- Wheel centre for a small robot: carries a rubber tyre on a gearmotor's plastic shaft.
- Shaft: 5.4 mm across with two flats 3.6 mm apart. It stands 7.5 mm out of the robot's side wall, which is the datum.
- The tyre's middle plane lies 11.5 mm out from the wall.
- Tyre: 15 mm wide, with two beads of 2.3 mm at its edges, 51.8 mm across before stretching; hollow between them, 10.4 mm wide and 3.7 mm deep.
- Screw heads stand 1.65 mm out of the wall, 22.4 mm from the axle.
- Torque up to 0.078 N m; load up to 7.5 N.
- Pupils fit it by hand, without screw or glue, and it must not wobble.
- 3,000 a year, for indoor use.

The shaped socket and the rim's ridge call for moulding, and 3,000 a year carries a tool. White ABS is tough enough for a press fit.

The rim is 53 mm across, so the beads stretch by 2.3% and grip. A ridge 1 mm high spans the space between them and keeps the tyre from walking off. The mould parts on this ridge, where the tyre hides the line.

The socket is 7 mm deep and 0.1 mm wider than the shaft. Six ribs of 0.2 mm radius stand in it, 0.2 mm too tight across each pair, and the shaft crushes them. Each rises in a 3 mm ramp, so the hub starts easily. The flats carry the torque at about 4 MPa at their edges.

The boss ends 0.5 mm from the wall when the shaft touches bottom. A 2 mm web joins boss and rim, with five short gussets at the boss; ten round holes lighten it. The boss and the rim's inner face have 1° of draft.

The part in build123d (millimetres):

```python
"""Hub. Z is the axle, outward, from the middle of the rim."""

import math
from build123d import *

lead_in = 0.4
draft = 1
sheet = 1.5
tray_w = 102
tyre_w = 15
wheel_x = 62.5
tyre_side = 2.3
rim_d, rim_wall, ridge_h = 53, 1.6, 1
web, dish, cap_d, cap_h = 2, 2.5, 13, 1.2
spokes, small_hole, small_hole_r, large_hole, large_hole_r = 5, 4.5, 11, 8, 17.5
boss_d, boss_end, boss_core, gusset = 8.8, 11, 3.2, 1.2  # inner side of the hub
bore_play, crush, crush_r, crush_pitch, crush_ramp = 0.1, 0.2, 0.2, 2.4, 3  # socket and its crush ribs
shaft_d, shaft_flats, shaft_l = 5.4, 3.6, 9
motor_x = tray_w / 2 - sheet
on_floor = (Align.CENTER, Align.CENTER, Align.MIN)


def lean(depth):
    return depth * math.tan(math.radians(draft))


rim, half, ridge, top = rim_d / 2, tyre_w / 2, tyre_w / 2 - tyre_side, tyre_w / 2 - dish
inner, under = rim - rim_wall, top - web
socket = boss_end - (wheel_x - motor_x - shaft_l)
with BuildPart(mode=Mode.PRIVATE) as rib:  # it rises out of the socket's wall in a ramp
    Cone(0, crush_r, crush_ramp, align=on_floor)
    with Locations((0, 0, crush_ramp)):
        Cylinder(crush_r, socket - 3 * lead_in - crush_ramp, align=on_floor)
with BuildPart() as hub:
    with BuildSketch(Plane.XZ) as section:
        Polygon((0, top + cap_h), (cap_d / 2 - 0.5, top + cap_h), (cap_d / 2, top), (inner - 0.8, top), (inner, half), (rim, half),
                (rim, ridge), (rim + ridge_h - lean(ridge), ridge - 0.3), (rim + ridge_h, 0), (rim + ridge_h - lean(ridge), 0.3 - ridge), (rim, -ridge),
                (rim, -half), (inner + lean(under + half), -half), (inner, under),
                (boss_d / 2 + lean(under + boss_end), under), (boss_d / 2, -boss_end),
                (boss_core / 2 + lean(top + boss_end), -boss_end), (boss_core / 2, top - 0.6), (0, top - 0.6), align=None)
        fillet(section.vertices().filter_by(lambda v: abs(v.Z - under) < 0.01 or abs(v.Y - under) < 0.01), 0.8)
    revolve(axis=Axis.Z)
    with BuildSketch(Plane.XY.offset(under)):
        with PolarLocations((boss_d / 2 + small_hole_r) / 2, spokes, 180 / spokes):
            Rectangle(small_hole_r - boss_d / 2 + 1, gusset)
    extrude(amount=-3 * gusset, taper=draft)
    with BuildSketch():
        with PolarLocations(small_hole_r, spokes):
            Circle(small_hole / 2)
        with PolarLocations(large_hole_r, spokes, 180 / spokes):
            Circle(large_hole / 2)
    extrude(amount=half, mode=Mode.SUBTRACT)
    with BuildSketch(Plane.XY.offset(-boss_end)):  # takes the TT gearmotor's 5.4 shaft with 3.6 flats
        Circle((shaft_d + bore_play) / 2)
        Rectangle(2 * shaft_d, shaft_flats + bore_play, mode=Mode.INTERSECT)
    extrude(amount=socket, mode=Mode.SUBTRACT)
    chamfer(hub.faces().sort_by(Axis.Z)[0].inner_wires()[0].edges(), lead_in)
    with Locations((0, 0, 3 * lead_in - boss_end)):  # six ribs, which the shaft crushes
        with GridLocations(crush_pitch, shaft_flats - crush + 2 * crush_r, 2, 2):
            add(rib.part)
        with GridLocations(shaft_d - crush + 2 * crush_r, 0, 2, 1):
            add(rib.part)

result = hub.part
```
